- Knee pin of a walking leg: fixed in one link, with a thigh and then a shin swinging on it.
- All three are tubes 15 mm thick, their middles 30 mm apart. The holding link has 8 mm reamed holes in both walls.
- Thigh and shin have greased bronze bushes of 8 mm bore. Each has a 1 mm flange of 14 mm diameter toward the holding link, and stands 0.5 mm proud on its other side. A loose ring 13.3 mm long sits between thigh and shin.
- Flanged M5 × 10 screws close both ends. Neither may clamp a tube or stop a bush from turning.
- Up to 280 N on a bush, and 6 N m of bending at the holding link.
- Eight needed for one machine.

Bending decides the material. 6 N m on an 8 mm section is about 120 MPa, which 7075-T6 carries easily at a third of steel's weight. The threaded hole stops 2.4 mm short of the link's face, so the most loaded section is solid.

The pin is turned in three steps. The 8.03 mm spigot is a press fit and 15.3 mm long, so its screw seats on the pin and not on the tube. The 12 mm collar is 13.9 mm long; with the bush flange it fills the gap to the thigh and leaves 0.1 mm of end play. The 7.9 mm journal runs on to 60.6 mm from the link's face, 0.1 mm past the shin's bush, so the end screw leaves the shin free.

The journal is hard anodised against wear in the bronze, and its diameter allows for the coat. Spigot, collar and threads are masked.

CAD program (FreeCAD, mm):

```python
"""Long pin."""

import FreeCAD as App
import Part
from FreeCAD import Vector

TUBE = 15
LEAD_IN = 0.3
PLANE_STEP = 30
LIGHT = {"d": 8, "collar": 12, "thread": 5, "pitch": 0.8, "screw": 10}  # hips, knees and ankles: 280 N and 6 N m
GRIP = 0.03
RUNNING_PLAY = 0.1
END_PLAY = 0.1
BUSH_FLANGE = 1
BUSH_PROUD = 0.5
COLLAR = PLANE_STEP - TUBE - BUSH_FLANGE - END_PLAY
PIN_REACH = PLANE_STEP + BUSH_PROUD + END_PLAY
SPIGOT = TUBE + 0.3  # longer than the widest tube, so that its screw seats on the pin and dents no wall


def turned(outside):
    points = [(0, outside[0][1])] + outside + [(0, outside[-1][1])]
    half = Part.makePolygon([Vector(r, 0, z) for r, z in points + points[:1]])
    return Part.Face(half).revolve(Vector(0, 0, 0), Vector(0, 0, 1), 360)


def band(d, z0, z1, start=0.0, end=0.0):
    """A stretch of one diameter, with chamfers at its ends."""
    r = d / 2
    return [(r - start, z0)] * bool(start) + [(r, z0 + start), (r, z1 - end)] + [(r - end, z1)] * bool(end)


def pin_outline(pivot, reach, end=LEAD_IN):
    """The spigot for the link that holds the pin, the collar, and the journal for the links that swing on it."""
    return (
        band(pivot["d"] + GRIP, -SPIGOT, 0, start=0.5)
        + band(pivot["collar"], 0, COLLAR, LEAD_IN, LEAD_IN)
        + band(pivot["d"] - RUNNING_PLAY, COLLAR, reach, end=end)
    )


LONG_PIN = pin_outline(LIGHT, PIN_REACH + PLANE_STEP)


def thread_depths(pitch, screw):
    """How deep a blind hole for that screw is tapped, and drilled."""
    return round(screw + 2 * pitch, 1), round(screw + 3.6 * pitch, 1)


def tapped_ends(shape, outline, d, pitch, screw):
    tapped, drilled = thread_depths(pitch, screw)
    for z, inward in ((outline[0][1], Vector(0, 0, 1)), (outline[-1][1], Vector(0, 0, -1))):
        end = Vector(0, 0, z)
        shape = shape.cut(Part.makeCylinder(d / 2, tapped, end, inward))
        shape = shape.cut(Part.makeCone(d / 2 + 0.2, d / 2, 0.2, end, inward))
        shape = shape.cut(Part.makeCylinder((d - pitch) / 2, drilled, end, inward))
    return shape


outline = LONG_PIN
pivot = LIGHT

pin = turned(outline)
pin = tapped_ends(pin, outline, pivot["thread"], pivot["pitch"], pivot["screw"])

result = pin.removeSplitter()
Part.show(result)
```
